A strap winch sits on a 4 mm shelf behind the mast of a hand truck. Two arms, one on each upright, hold the shelf.

- Datum: the upright's rear face and the shelf's underside. The uprights are 30 mm wide aluminium boxes, 310 mm apart between centres.
- The strap leaves the drum upward with 2.42 kN, up to 89 mm behind the datum and 72 mm left of the middle.
- The winch's rear bolts are 85 mm behind the datum. They go in from below, with 16 mm washers.
- A 25 mm square cross tube joins the two arms under the shelf, behind those bolts.
- The climbing unit's belts pass 93 mm below the shelf.
- The mast isn't heat treated after it is joined; beside welds allow 110 MPa.
- Quantity: 120 a year.

The winch pulls its shelf up, so each arm is a short cantilever bent upward. The left one is nearer the strap and takes 2,420 × (155 + 72) / 310 = 1,772 N. With a lever of 89 mm that is 158 N m at the weld.

A 6061-T6 box of 30 × 30 × 4 has a section modulus of 3,199 mm³, so the stress is 49 MPa, under half of what the welded metal bears. It is as wide as the upright, so its end sits fully on the rear face, and it leaves 63 mm above the belts.

The bolts set the length. Their washers end 93 mm back, the cross tube starts at 96, and so the arm ends flush with the tube at 121 mm. The piece is sawn square at both ends and has no holes: the shelf is welded on top, and a plastic plug closes the open end.

The model, in FreeCAD:

```python
"""Shelf arm.

z runs forward along the arm from the middle of its open rear end, y up: the upright's rear face is at z = 121, the shelf's underside at y = 15.
"""

import FreeCAD as App
import Part
from FreeCAD import Vector

UPRIGHT_D = 50
SHELF_BACK = -146
FOOT, FOOT_WALL = 30, 4  # the truck's feet, and also the shelf arms' section; the feet bear 64 MPa beside their welds at the rated load


def box_section(w, h, wall, length):
    outer = Part.makeBox(w, h, length, Vector(-w / 2, -h / 2, 0))
    inner = Part.makeBox(w - 2 * wall, h - 2 * wall, length + 2, Vector(wall - w / 2, wall - h / 2, -1))
    return outer.cut(inner)


length = -SHELF_BACK - UPRIGHT_D / 2
tube = box_section(FOOT, FOOT, FOOT_WALL, length)

result = tube
Part.show(result)
```
